Two parallel bars carry a toy chainsaw between them, each made of short cross axles joined end to end. This part joins two axles in line and gives a cross bearing at the joint. From the bearing's axis, the axles (4.7 mm over the tips, 1.8 mm arms) end 4.4 mm away on either side, and the next pieces on the bar begin about 12 mm away. Through the bearing goes either a friction pin for 4.9 mm holes or a turning cross axle. The saw's chain and a cover leave 8.2 mm across the bar, and each bar must carry a bending moment of about 240 N mm when a finger presses the saw's tip with 5 N. The kits take 300,000 a year, and children pull them apart by hand.

I make a round barrel for the bearing, with a leg on each side for the axles. The barrel is 7.8 mm long and fits the 8.2 mm gap. Its hole is 4.9 mm, with a recess at each mouth for a pin's collar or bead; a 4.7 mm axle turns in the same hole with 0.2 mm of play, so one part does both jobs.

The legs reach 11.9 mm from the axis, just short of the next pieces. Each has a cross socket 8 mm deep, whose floor lies 3.9 mm from the axis, so the axle never bottoms. Each socket holds 7.5 mm of axle, so 240 N mm puts some 50 N on either end of it; how well it stands that is to be tested.

The sockets grip two tips of the axle by 0.04 mm. Two flats on each leg, 6.6 mm apart, give fingers a hold. In ABS the mould needs one side core for each socket, and since both ends are alike it cannot be built in backwards.

CAD program (CadQuery, mm):

```python
"""Straight connector."""

from math import radians, tan
import cadquery as cq

M = 8  # one module of the grid
BEAM_W, BEAM_T = 7.4, 7.8
LEG_D, LEG_L = 7.2, 11.9  # a connector's round leg, from the middle of its barrel
HOLE, RECESS = 4.9, 6.1
PLAY, GRIP = 0.2, 0.04  # of what turns and of what is pushed together; for the cross grips, the moulds are matched to 0.01 a piece
LAND, STRAIGHT = 6.2, 3  # length of a pin hole between its two recesses, and of its middle that has no draft
AXLE_D = HOLE - PLAY
CROSS_D, CROSS_FREE, CROSS_ARM = AXLE_D - GRIP, AXLE_D + GRIP, 1.84  # a cross hole is oval, so that its wall springs: 10 to 20 N push an axle in
DRAFT = 0.6
SLOPE = tan(radians(DRAFT))


def turned(*corners):
    """A solid turned about z from its (radius, z) profile."""
    return cq.Workplane("XZ").polyline(corners).close().revolve(360, (0, 0), (0, 1))


def pin_hole(length=M, land=LAND):
    """A pin hole along z, with a recess for a collar or lip at each mouth."""
    upper = [(HOLE / 2, STRAIGHT / 2), (HOLE / 2 + SLOPE * land / 2, land / 2), (RECESS / 2 - 0.02, land / 2),
             (RECESS / 2, length / 2), (0, length / 2)]
    lower = [(r, -z) for r, z in reversed(upper)]
    return turned(*lower, *upper)


def cross_hole(length=M):
    """A straight cross hole along x, centred on the end module: it grips the axle along y, and is clear of it along z."""
    section = cq.Workplane("YZ", origin=(M - length / 2, 0, 0))
    free = section.circle(CROSS_FREE / 2).extrude(length).intersect(section.rect(CROSS_ARM, M).extrude(length))
    grip = section.circle(CROSS_D / 2).extrude(length).intersect(section.rect(M, CROSS_ARM).extrude(length))
    return free.union(grip)


def barrel(length=BEAM_T):
    """A round boss along z, drafted from its middle."""
    end = BEAM_W / 2 - SLOPE * length / 2
    return turned((0, -length / 2), (end, -length / 2), (BEAM_W / 2, 0), (end, length / 2), (0, length / 2))


# two round legs in line, each with two grip flats
legs = cq.Workplane("YZ").circle(LEG_D / 2).extrude(LEG_L, both=True)
flats = cq.Workplane("XY").pushPoints(
    [(end * LEG_L, 0, side * (LEG_D / 2 + 0.2)) for end in (1, -1) for side in (1, -1)]
).box(14, M, 1)

socket = cross_hole(M + 0.2)

result = (
    barrel()
    .union(legs)
    .cut(flats)
    .cut(pin_hole())
    .cut(socket)
    .cut(socket.mirror("YZ"))
)
```
